Beside the outer door of an antechamber, one arm must hold both the door's pivot and the top end of its gas spring. The antechamber is a 220 mm tube that ends in a flange of 236 mm diameter, 10 mm thick; the arm stands fast on both, with its front level with the flange's face. Take the pivot post's 12 mm spigot as datum: it is 132 mm from the tube's axis. The spring's post, with an 8 mm spigot, is 228 mm further out, along a line that leans 18° anticlockwise, seen from the front, from the radius through the pivot. The pivot is pulled forward with up to 2.7 kN, and the spring pushes with 250 N, 34 mm in front of the arm. 200 a year.

I make the arm from one piece of 20 mm stainless plate, cut by laser and then machined, so both posts are set from the same part. It is 25 mm wide and runs 14 mm past the spring's post.

The foot is a stepped saddle. The rear 10 mm is hollowed to 110 mm radius and sits on the tube; the front 10 mm is cut back to 118 mm and sits against the flange. The weld therefore has two seats at different depths, which resist tipping. The pivot stands 14 mm outside the flange's edge, so 2.7 kN bends the arm there with 38 N m, about 23 MPa on a 25 x 20 section. The spring, 44 mm in front of the arm's middle plane, bends it there with 250 x 44 = 11 N m, about 7 MPa. Both post holes go right through, which gives the spigots 20 mm of guidance.

The model, in OpenSCAD:

```openscad
// Outer upright.

$fn = 96;

CORNER_R = 3;
TUBE_D = 220;
RIM_D = 236;
RIM_T = 10;
POST_R = 132;
POST_SPIGOT = 12;
BLOCK_T = 20;
BLOCK_END = 14;
UPRIGHT_W = 25;
UPRIGHT_L = 228;
UPRIGHT_LEAN = 18;
STANDOFF_SPIGOT = 8;

hand = 1;
eps = 0.01;

function polar(r, angle) = [r * cos(angle), r * sin(angle)];

// The antechamber's axis, seen from a post.
function saddle_centre(hand) = polar(-POST_R, -hand * UPRIGHT_LEAN);

// A hole along Z.
module bore(d, start, end, place = [0, 0]) {
    translate([place[0], place[1], start])
        cylinder(d = d, h = end - start);
}

// A bar that stands on the tube, with the post at its origin.
module saddle_outline(hand, length, width) {
    difference() {
        offset(r = CORNER_R) offset(delta = -CORNER_R)
            translate([BLOCK_END - POST_R / 2, -width / 2])
                square([length + POST_R / 2, width]);
        translate(saddle_centre(hand))
            circle(d = TUBE_D, $fn = 360);
    }
}

difference() {
    translate([0, 0, -BLOCK_T])
        linear_extrude(height = BLOCK_T)
            saddle_outline(hand, UPRIGHT_L, UPRIGHT_W);
    bore(RIM_D, -RIM_T, eps, saddle_centre(hand), $fn = 360);
    bore(POST_SPIGOT, -BLOCK_T - eps, eps);
    bore(STANDOFF_SPIGOT, -BLOCK_T - eps, eps, [UPRIGHT_L, 0]);
}
```
